A belt wheel with two ball bearings of 12 mm bore sits in a fork and needs a fixed axle, which is fitted from above with the wheel already in place. With heights from the wheel's middle, the fork's upper cheek lies at 16 to 21.8 mm and is bored 16 mm, the lower one at -16 to -21.8 mm and bored 12 mm; the bearings' inner rings fill 5.5 to 13.5 mm and -7 to -15 mm, and the axle fixes the upper one's height. The fork slides in a close pocket, so nothing may stand out of its cheeks; the belt pulls with up to 1.8 kN, and 200 axles are needed a year.

The two bores call for a stepped pin, turned from C45. The 12.01 mm shank is nearly through the wheel before the 16.04 mm head bites in the upper cheek. Its 0.04 mm of interference holds the pin, so no clip or screw is needed.

The head runs on below the cheek to 13.5 mm. That shoulder stops the upper inner ring and sets the wheel's height.

The pin ends at ±21.6 mm, 0.2 mm inside the cheeks' faces, so it can't scrape the pocket.

With the load shared by both bearings, the largest bending moment is about 8 N m, or 47 MPa in the 12 mm shank. Plain C45 carries that without hardening. The shank's tip and the head's lower edge have 0.5 mm chamfers to lead in, and the head's top edge has one too.

CAD program (OpenSCAD, mm):

```openscad
// Y idler pin, drawn head down: z = 0 is the wheel's middle and +Z points down in the machine,
// so the shoulder at a height of 13.5 mm is at z = -13.5.

$fn = 96;

PULLEY_L = 30;
PULLEY_CHEEK = 1.5;
BEARING_BORE = 12;
K5 = 0.01;
JOURNAL = BEARING_BORE + K5;
PIN_COLLAR = 16;
LEAD_IN = 0.5;
PRESS = 0.04;
POCKET_H = 44;
FORK_PLAY = 0.2;

end = POCKET_H / 2 - 2 * FORK_PLAY;
seat = PULLEY_CHEEK - PULLEY_L / 2;
journal_r = JOURNAL / 2;
collar_r = (PIN_COLLAR + PRESS) / 2;

rotate_extrude()
    polygon([
        [0, -end],
        [collar_r - LEAD_IN, -end],
        [collar_r, -end + LEAD_IN],
        [collar_r, seat - LEAD_IN],
        [collar_r - LEAD_IN, seat],
        [journal_r, seat],
        [journal_r, end - LEAD_IN],
        [journal_r - LEAD_IN, end],
        [0, end]
    ]);
```
